Design the bearing housing in which a vehicle's drive unit turns. It hangs from a 10 mm carrier plate. Depths are from that plate's top face, on the swivel's axis.

The plate has a 64 mm hole and four countersunk holes for M5 screws from above, on an 80 mm circle. Two sealed bearings, 35 x 55 x 10, take the shaft: one from 0 to 10 deep, the other from 32 to 42. Springs push the plate down on the unit with 385 N; when lifted, the unit hangs with 215 N. Both must pass through the bearings' outer rings.

Pull at the tyres is 350 N at the floor, 142 deep. More than 24 deep, the turning motors leave a radius of 38 mm. Quantity: 300 a year.

The pull decides the stiffness. With bearing centres at 5 and 37 deep, the lower one takes 350 × 137/32 = 1.5 kN. Both seats must therefore be in line, so I turn one straight bore right through, 0.02 under 55 for a press fit.

A straight bore has no shoulders. Two circlip grooves between the bearings replace them: the upper face of the lower bearing takes the push down, and the lower face of the upper bearing takes the hanging weight.

Outside, a 63.9 mm spigot fills the carrier's hole. A 94 mm flange, 8 thick, lies against its underside with four M5 threads. Below it the body is 66 mm, inside the motors' 38 mm radius, and leaves 4 mm of wall behind the lower groove. Free-cutting steel suits a part that is mostly turning; it is zinc plated.

CAD program (build123d, mm):

```python
"""Swivel housing, on the swivel's axis. z runs up from the floor; the carrier plate's top face, from which depths count down, is at z = 142."""

import math
from build123d import *

LEAD_IN = 0.5
CARRIER_Z = 142
CARRIER_T = 10
SWIVEL_BEARING = (35, 55, 10)
SEAT_N7 = -0.02
SWIVEL_LOW = 100  # the lower bearing's underside
HOUSING_SPIGOT, HOUSING_FLANGE_T, HOUSING_PCD = 64, 8, 80


def ring_of(pcd, count, start=0):
    return [(pcd / 2 * math.cos(a), pcd / 2 * math.sin(a)) for a in (math.radians(start + 360 * k / count) for k in range(count))]


def patch(x0, x1, y0, y1, radius=0, mode=Mode.ADD):
    """A rectangle between two x and two y."""
    with Locations(((x0 + x1) / 2, (y0 + y1) / 2)):
        if radius:
            RectangleRounded(abs(x1 - x0), abs(y1 - y0), radius, mode=mode)
        else:
            Rectangle(abs(x1 - x0), abs(y1 - y0), mode=mode)


def outline(*points, mode=Mode.ADD):
    """A polygon through points in either sense."""
    turn = sum(a[0] * b[1] - a[1] * b[0] for a, b in zip(points, points[1:] + points[:1]))
    Polygon(*(points if turn > 0 else points[::-1]), align=None, mode=mode)


def holes(d, places, depth=None):
    with Locations(*places):
        Hole(d / 2, depth)


def stepped(start, *steps, edge=LEAD_IN, bore=False):
    """The (diameter, z) outline of steps (diameter, up to z) from z = start, with its free edges chamfered."""
    points, sign = [], 1 if bore else -1
    for k, (d, end) in enumerate(steps):
        before, after = (0 <= j < len(steps) and sign * (steps[j][0] - d) < 0 for j in (k - 1, k + 1))
        points += [(d, start)] if before else [(d + 2 * sign * edge, start), (d, start + edge)]
        points += [(d, end)] if after else [(d, end - edge), (d + 2 * sign * edge, end)]
        start = end
    return points


def half_section(outside, bore=None):
    """The sketch that a turned piece is revolved from."""
    bore = bore or [(0, outside[0][1]), (0, outside[-1][1])]
    with BuildSketch(Plane.XZ) as section:
        outline(*[(d / 2, z) for d, z in outside + bore[::-1]])
    return section.sketch


def groove(d, width, z, to):
    """A groove from z up, between its floor d and the diameter to."""
    with BuildSketch(Plane.XZ) as section:
        patch(d / 2, to / 2, z, z + width)
    revolve(section.sketch, Axis.Z, mode=Mode.SUBTRACT)


HOUSING_FLANGE_Z = CARRIER_Z - CARRIER_T
SWIVEL_HOUSING = (stepped(SWIVEL_LOW - 1, (66, HOUSING_FLANGE_Z - HOUSING_FLANGE_T), (94, HOUSING_FLANGE_Z), (HOUSING_SPIGOT - 0.1, CARRIER_Z)),
                  stepped(SWIVEL_LOW - 1, (SWIVEL_BEARING[1] + SEAT_N7, CARRIER_Z), bore=True))
HOUSING_GROOVES = [(58, 2.15, SWIVEL_LOW + SWIVEL_BEARING[2]), (58, 2.15, CARRIER_Z - SWIVEL_BEARING[2] - 2.15)]  # DIN 472 55

with BuildPart() as housing:
    revolve(half_section(*SWIVEL_HOUSING), Axis.Z)
    for sizes in HOUSING_GROOVES:
        groove(*sizes, SWIVEL_BEARING[1] - 2)
    holes(5, [(x, y, HOUSING_FLANGE_Z) for x, y in ring_of(HOUSING_PCD, 4, 45)])

result = housing.part
```
